Background: a hinged latch clips a server rail to its rack post. Something must keep it up and bring it back after each release.

- Datum: the rail's mounting flange; x back along the rail, z outward from the rail's face that carries the server.
- The spring fixes to a flat steel web, 1.52 mm thick, whose top is at z = 11.62. The web is free for it from x = 40 to 70.
- The latch pivots at x = 29. Its crossbar spans x = 16 to 23 with its underside at z = 16.5 at rest, and must be pushed outward.
- Releasing swings the latch 6.5°, crossbar toward the web.
- Pivot heads leave 9.2 mm of width at x = 29.
- A finger on the middle of the crossbar should need no more than 30 N.
- The line has no welding. Yearly number: 120,000.

A flat leaf suits the low, narrow space. It is 0.61 mm spring steel, 8 mm wide to pass the pivot heads, and coated with zinc flake because plating would embrittle it.

Its tail lies on the web under two 2 mm rivets, set diagonally so that it cannot turn. From x = 42 it rises at about 11° and touches the crossbar at x = 19, which makes a 23 mm cantilever. Its rate is 3EI/L³ = 7.7 N/mm.

The contact point is 10 mm from the pivot, so a release presses it down 10 × tan 6.5° = 1.1 mm and adds 9 N. The leaf is bent about 4° further than it sits, which gives roughly 12 N of preload. At the end it pushes with 21 N, about 22 N at the finger, and the root sees 21 × 23 / 0.5 = about 970 MPa, a stress for hard strip only.

There is also a 1.5 mm hole at x = 31.

CAD program (CadQuery, mm):

```python
"""Front latch spring, drawn as it sits under the latch. Built from its rivets toward its tip, along the rail.

x = 0 lies on the flange, but x runs toward it, so the brief's x = 42 is -42 here; z = 0 is the top of the web.
"""

from math import atan2, cos, degrees, radians, sin
import cadquery as cq

THICK = 10.1  # underside of the web, from the face that carries the server
PLATE_T = 1.52
LEAF_T = 0.61
LEAF_R = 5
WEB = THICK + PLATE_T  # top of the web
CROSSBAR_Z = 16.5
FRONT_SPRING_RIVETS = [(53, -1.9), (48.8, 1.9)]
FRONT_SPRING_X, FRONT_SPRING_W, FRONT_SPRING_ROOT = (19, 55.5), 8, 42
FRONT_SPRING_HOLE_X, FRONT_SPRING_HOLE_D = 31, 1.5
SMALL_HOLE = 2.1

tip, end = FRONT_SPRING_X
plan = (
    cq.Workplane("XY", origin=(-end, 0, 0))
    .box(end - tip, FRONT_SPRING_W, 20, centered=(False, True, True))
    .edges("|Z and <X").fillet(1.5)
    .edges("|Z and >X").fillet(0.8)
    .faces(">Z").workplane(origin=(0, 0, 0))
    .pushPoints([(-x, -y) for x, y in FRONT_SPRING_RIVETS])
    .hole(SMALL_HOLE)
    .faces(">Z").workplane(origin=(0, 0, 0))
    .pushPoints([(-FRONT_SPRING_HOLE_X, 0)])
    .hole(FRONT_SPRING_HOLE_D)
)
angle = degrees(atan2(CROSSBAR_Z - WEB - LEAF_T, FRONT_SPRING_ROOT - tip - 0.45))  # the tip lifts the latch's crossbar
outer_r = LEAF_R + LEAF_T

# Side view of the bent strip, longer than the plan that trims it
strip = (
    cq.Workplane("XZ")
    .moveTo(-end, 0)
    .lineTo(-FRONT_SPRING_ROOT, 0)
    .tangentArcPoint((outer_r * sin(radians(angle)), outer_r * (1 - cos(radians(angle)))))
    .polarLine(FRONT_SPRING_ROOT, angle)
    .polarLine(LEAF_T, angle + 90)
    .polarLine(FRONT_SPRING_ROOT, angle + 180)
    .tangentArcPoint((-FRONT_SPRING_ROOT, LEAF_T), relative=False)
    .lineTo(-end, LEAF_T)
    .close()
    .extrude(FRONT_SPRING_W, both=True)
)

result = strip.intersect(plan)
```
